A robot arm stands on a column that may not be bolted to the floor. This leg keeps it from tipping.

- The leg lies flat on the floor, with one end against the face of an 80 x 80 mm column made of 40-series slotted profile.
- An angle bracket on top of the leg joins it to the column. Its M8 screws stand 26 and 60 mm from the column's face, 20 mm each side of the leg's centre line.
- The free end must reach at least 400 mm from the column's centre, and no more than 700 mm.
- When the arm reaches out over the leg, the floor pushes up on the free end with about 500 N.
- A 22.7 kg sandbag lies over it.
- Dry indoor floor.
- 20 a year.

The leg is a short cantilever: 500 N at its end gives 500 × 0.38 = 190 Nm at the column. I use the column's own kind of profile, 80 x 80 mm in 6063-T6. Its slots run 20 mm each side of the centre line, where the bracket's screws need them, and M8 slot nuts slide in from the end. Nothing has to be drilled or tapped.

The 80 mm height puts metal well above and below the middle, where it resists bending best. A length of 380 mm brings the free end to 420 mm from the column's centre, past the 400 mm asked.

The only work is two square saw cuts. The end against the column is cut square so that the leg can butt against it.

The model, in FreeCAD:

```python
"""Square leg, modelled standing on end: z runs along its middle from the end against the column, and y points up once it lies on the floor."""

import math
import FreeCAD as App
import Part
from FreeCAD import Vector

CELL = 40
LEG_L = 380
SLOT_W, SLOT_LIP, SLOT_ROOM, SLOT_DEPTH, CORE_D = 8.2, 4.3, 20, 12.3, 6.8


def turned(p, angle):
    c, s = math.cos(math.radians(angle)), math.sin(math.radians(angle))
    return p[0] * c - p[1] * s, p[0] * s + p[1] * c


def outline(points):
    """A face through (x, y) points."""
    corners = [Vector(x, y, 0) for x, y in points]
    return Part.Face(Part.makePolygon(corners + corners[:1]))


def mirrored(half):
    """The whole outline from its half on the +y side."""
    return half + [(x, -y) for x, y in half[::-1] if y]


def profile_section(across_cells, deep_cells):
    """Outline and voids of a slotted profile; x spans across_cells."""
    rim = []
    for k in range(4):
        cells, out = (across_cells, deep_cells * CELL / 2) if k % 2 == 0 else (deep_cells, across_cells * CELL / 2)
        slot = [(SLOT_W / 2, 0), (SLOT_W / 2, SLOT_LIP), (SLOT_ROOM / 2, SLOT_LIP), (SLOT_ROOM / 2, 6.5), (4.5, SLOT_DEPTH)]
        edge = [(-cells * CELL / 2 + 3, 0)]
        for centre in ((n - (cells - 1) / 2) * CELL for n in range(cells)):
            edge += [(centre - u, v) for u, v in slot] + [(centre + u, v) for u, v in slot[::-1]]
        edge += [(cells * CELL / 2 - 3, 0), (cells * CELL / 2 - 0.9, 0.9)]
        rim += [turned((u, v - out), 90 * k) for u, v in edge]
    quarter = [(13, 6), (7.5, 12.5), (7.5, 17.5)] if across_cells != deep_cells else [(37.5, 7.5), (32.5, 7.5), (26, 13), (16, 13), (13, 16), (13, 26), (7.5, 32.5), (7.5, 37.5)]
    void = mirrored(quarter + [(-x, y) for x, y in quarter[::-1]])
    cores = [((i - (across_cells - 1) / 2) * CELL, (j - (deep_cells - 1) / 2) * CELL) for i in range(across_cells) for j in range(deep_cells)]
    return rim, void if across_cells >= deep_cells else [turned(p, 90) for p in void], cores


across_cells = 2
deep_cells = 2
length = LEG_L

rim, void, cores = profile_section(across_cells, deep_cells)
part = outline(rim).extrude(Vector(0, 0, length))
part = part.cut(outline(void).extrude(Vector(0, 0, length)))
for x, y in cores:
    part = part.cut(Part.makeCylinder(CORE_D / 2, length, Vector(x, y, 0)))

result = part
Part.show(result)
```
